- Holds a belt tension roller below a 10 mm aluminium plate and lets it be shifted, then locked.
- Datum: the plate's underside, at the middle of a slot 11.5 x 5.5 mm; the slot runs along y.
- From above: an M5 x 20 screw with a 2 mm washer, tightened to about 6 kN.
- From below: the roller's stud, M5 with 7 mm of thread; its shoulder must sit 20 mm below the plate.
- The belt pushes the roller sideways with up to 130 N, 31 mm below the plate.
- Another belt runs past along x. Its near face is at y = 10, its upper edge 5.5 mm below the plate.
- The roller shifts ±3 mm along the slot.
- 400 a year.

The post needs a wide foot to bridge the slot and a slim neck to pass the neighbouring belt. Hexagon bar 22 mm across flats gives the foot for nothing: the neck is turned down to 12 mm and the last 4 mm stay hexagonal. The flats also take a spanner on the bench, while the stud is screwed in. Under the plate none gets at them: a shaft and the arm's wall leave a gap of 30 mm, too narrow for the head of a 22 mm spanner. The screw is tightened without one: at 6 kN and a friction coefficient of 0.15 its thread turns the post with 3.1 N m, and the foot, which grips at a radius of 5 mm or more, holds at least 4.5 N m.

The foot rests on 362 mm² beside the slot, so 6 kN press the aluminium with 17 MPa. The belt's 130 N x 31 mm = 4 N m can't tilt it: over 11 mm that is under 0.4 kN.

At 4 mm thick, the foot stays 1.5 mm above the passing belt. The neck, shifted fully toward it, still clears it by 1 mm.

One M5 thread runs through all 20 mm. Screw and stud enter 8 and 7 mm, so they never meet. Free-cutting steel suits the turning and threading; the post is blackened.

CAD program (FreeCAD, mm):

```python
"""Idler post. Turned from hexagon bar, which stays as its foot.
Origin at the neck's lower end, z up; the plate's underside is at z = 20."""

import math
import FreeCAD as App
import Part
from FreeCAD import Vector

LEAD_IN = 0.5

IDLER_POST = 20
IDLER_POST_D = 12
IDLER_FOOT = 22
IDLER_FOOT_T = 4


def hexagon(across, z0, z1):
    radius = across / 2 / math.cos(math.radians(30))
    corners = [Vector(radius * math.cos(math.radians(a)), radius * math.sin(math.radians(a)), z0) for a in range(0, 360, 60)]
    return Part.Face(Part.makePolygon(corners + corners[:1])).extrude(Vector(0, 0, z1 - z0))


IDLER_NECK = IDLER_POST - IDLER_FOOT_T
IDLER_THREAD = 5

radius = IDLER_POST_D / 2
lead_in = Part.makeCone(radius - LEAD_IN, radius, LEAD_IN)
neck = Part.makeCylinder(radius, IDLER_NECK - 1 - LEAD_IN, Vector(0, 0, LEAD_IN))
flare = Part.makeCone(radius, radius + 1, 1, Vector(0, 0, IDLER_NECK - 1))
foot = hexagon(IDLER_FOOT, IDLER_NECK, IDLER_POST)

post = lead_in.multiFuse([neck, flare, foot]).removeSplitter()
post = post.cut(Part.makeCylinder(IDLER_THREAD / 2, IDLER_POST + 2, Vector(0, 0, -1)))

result = post
Part.show(result)
```
